- Flexible lip behind the brush roller of a robot vacuum. It stops the dirt that the roller has missed, and closes the rear of the suction opening against the floor.
- Datum: floor z 0, robot's centre, front −y, mm.
- Roller: axis y 3, z 20, sweeping a radius of 20.5.
- Seat in the brush guard: x −67 to 79, y 20 to 28.2, roof at z 7.5.
- A clamping strip holds it from below, with its top face at z 6.5. Four round collars of 4.6 mm pass up through the lip at x −61, −16, 28 and 73, y 24.9.
- The guard rises and sinks with the floor by a few millimetres.
- Grit, hair and mop water; replaced by the owner when worn.
- 100,000 a year, plus spares.

EPDM stands water and constant bending, and one pressed moulding gives both the foot and the blade.

The foot is 1.2 mm thick in a gap of 1.0 mm, so the strip squeezes it by 0.2 mm at the screws while the collars take the screws' force. Midway between screws, which are about 45 mm apart, it only touches the foot: the full squeeze would take some 4 N on each millimetre of length, and the strip, 1.9 mm of ABS, bows away under far less. There the foot is kept in place by its holes on the collars. Its holes are 4.7 mm, just free of the collars. At 145.4 mm long the lip has 0.3 mm to spare at each end of the seat.

From the foot a blade 0.9 mm thick, and 1 mm at its edge, runs down and forward at about 46°, and touches the floor at y 14. That brings its edge under the rear of the roller, where the bristles pass less than 3 mm above the floor. As drawn, the blade is 0.4 mm clear of them at the nearest point. The slant also lets it bend where the floor pushes it up; an upright blade would have to buckle. But it bends up toward the roller: the bristles touch it once its edge is pushed up by about 0.9 mm. The guard and the roller hang on one hinge, 32 mm behind the edge and 43 mm behind the roller's axis, so the edge moves only about three quarters as far as the roller, which rests on the floor. With the guard at its highest, some 5 mm up at the roller, the edge is pushed up by about 1.1 mm and just meets the bristles. At a step down the roller sinks first: at the guard's lowest, 1.4 mm down at the lip, they overlap it by about 0.5 mm until the lip has followed. They give way, as they do on the floor, but they wear the blade.

In a hollow that lets the roller down by its full 1.9 mm, the edge hangs about 0.5 mm clear of the floor, and fine dirt can pass there. A longer blade would close this gap, but would lie nearer the bristles on every floor.

CAD program (CadQuery, mm):

```python
"""Floor lip."""

import cadquery as cq

SMALL = {"boss": 4.6}
OPENING = (-67, 79, -12.5, 20.4)
LIP_SCREWS = [(x, 24.9) for x in (-61, -16, 28, 73)]

LIP_UNDER, LIP_TIP = [(14, 0), (20.3, 6.5), (28, 6.5)], (13.3, 0.7)

x0, x1 = OPENING[0] + 0.3, OPENING[1] - 0.3

lip = (
    cq.Workplane("YZ", origin=(x0, 0, 0))
    .polyline([*LIP_UNDER, (28, 7.7), (20.2, 7.7), (20, 7.5), LIP_TIP])
    .close()
    .extrude(x1 - x0)
)
screws = (
    cq.Workplane("XY", origin=(0, 0, 5))
    .pushPoints(LIP_SCREWS)
    .circle((SMALL["boss"] + 0.1) / 2)
    .extrude(4)
)

result = lip.cut(screws)
```
